In each pole of a 1,250 A breaker the moving contacts ride in a cage that swings 16.5° on a 7.94 mm pin of stainless 304, and this support holds the pin in front of the lower terminal. The terminal's head offers a face 60 x 23 mm, 18 mm behind the pin's axis and centred on its height, with two M5 threads 16 mm apart and 3 mm lower; the cage's cheeks stand astride the support, 60.8 mm apart, and copper braids begin 14.5 mm above the axis. At the first peak of an 80 kA fault the drive link pushes the cage with an estimated 12.9 kN, sloping 31.3° downward, so that 12.9 x sin 31.3° = 6.7 kN press down on the support; it must last 8,000 operations without greasing, and 60,000 are needed a year.

The pin needs two bearings far apart, so that the cage cannot tilt, and both must hang on one small face. A U does this, milled in one piece: its base, 10 mm thick, lies on the head, and its two ears, 4 mm thick, reach forward. They measure 60.4 mm across, which guides the cage sideways with 0.2 mm of play at each cheek.

The ears are 22 mm high. They meet the base 8 mm behind the pin's axis, where 6.7 kN bend them with 6,700 x 8 / (2 x 4 x 22² / 6) = 83 MPa. The pin presses its holes with 105 MPa. The base is twisted as well, and this sets its thickness: in a U bent from 4 mm sheet, each ear would put 3,350 x 16 / (0.295 x 22 x 4²) = 516 MPa of shear into the sheet, and soft 304 yields at about 130 MPa. In the 10 mm base, solid with the ears, the shear is 3,350 x 13 / (0.25 x 22 x 10²) = 79 MPa. The screw heads are sunk 5 mm into it, and so stay 4 mm clear of the pin.

The load also tips the support about its lower edge. Screws 3 mm below the axis would stand only 8 mm above that edge, and each would be pulled with 6,700 x 18 / (2 x 8) = 7.5 kN; an M5 screw of class 8.8 is tightened to about 7 kN, so the base would lift. The support therefore has its screw holes 3 mm above the axis: the lever is 14 mm and the pull 6,700 x 18 / (2 x 14) = 4.3 kN. The designer of the terminal's head is asked to have it brazed on the other way up, which brings its threads to the same height. The base and its corners, like the estimated load, are still to be tested.

Stainless 304 is hardly magnetic, so the field of 1,250 A beside it heats it little, and it needs no plating that the pin would wear off. But the pin is of 304 too, and the two gall when they run dry; as the joint must do without greasing, the pin needs a baked-on MoS2 film of about 0.01 mm. The part is milled from 304 bar as a long U and sawn off in pieces 22 mm high, and its 8.1 mm holes are drilled in line.

CAD program (CadQuery, mm):

```python
"""Pivot support.

The origin lies on the terminal head's face, level with the pin's axis, which is 18 mm in front of it at y = -18; z points up.
"""

import cadquery as cq


def both(*spots):
    """Each spot on the left and on the right."""
    return [(hand * x, *rest) for x, *rest in spots for hand in (-1, 1)]


END_PLAY = 0.2
CLEAR = {3: 3.4, 4: 4.5, 5: 5.5, 6: 6.6, 8: 9, 12: 13}
BAR_T = 15
LOWER_BAR = (234, 85)
HEAD_H = 23
HEAD_SCREWS = both((8, 3))  # above the axis, far from the lower edge; the head must be brazed on to suit
LOWER_HEAD_Z = LOWER_BAR[1] - (BAR_T + HEAD_H) / 2
SUPPORT_T, BASE_T = 4, 10  # ears, and the base that they twist
SCREW_SEAT = (10, 5)  # diameter and depth; the sunk heads clear the pin
CAGE_PIVOT = (216, LOWER_HEAD_Z)
CAGE_INSIDE = 30.4
PIN_D = 8

t, half, reach = SUPPORT_T, CAGE_INSIDE - END_PLAY, LOWER_BAR[0] - CAGE_PIVOT[0]
end = -reach - 10

inside = (
    cq.Workplane("XY")
    .center(0, (end - BASE_T) / 2)
    .rect(2 * (half - t), -end - BASE_T)
    .extrude(11, both=True)
    .edges("|Z").edges(">Y").fillet(3)  # ends short of the pin
)
pin = cq.Workplane("YZ").center(-reach, 0).circle((PIN_D + 0.1) / 2).extrude(half, both=True)
screws = cq.Workplane("XZ").pushPoints(HEAD_SCREWS).circle(CLEAR[5] / 2).extrude(BASE_T)
seats = cq.Workplane("XZ").workplane(offset=BASE_T - SCREW_SEAT[1]).pushPoints(HEAD_SCREWS).circle(SCREW_SEAT[0] / 2).extrude(SCREW_SEAT[1])

support = (
    cq.Workplane("XY")
    .center(0, end / 2)
    .rect(2 * half, -end)
    .extrude(11, both=True)
    .edges("|Z").edges(">Y").fillet(1)  # keeps the corners thick
    .cut(inside)
    .edges("|X").edges("<Y").fillet(8)
    .cut(pin)
    .cut(screws)
    .cut(seats)
)

result = support
```
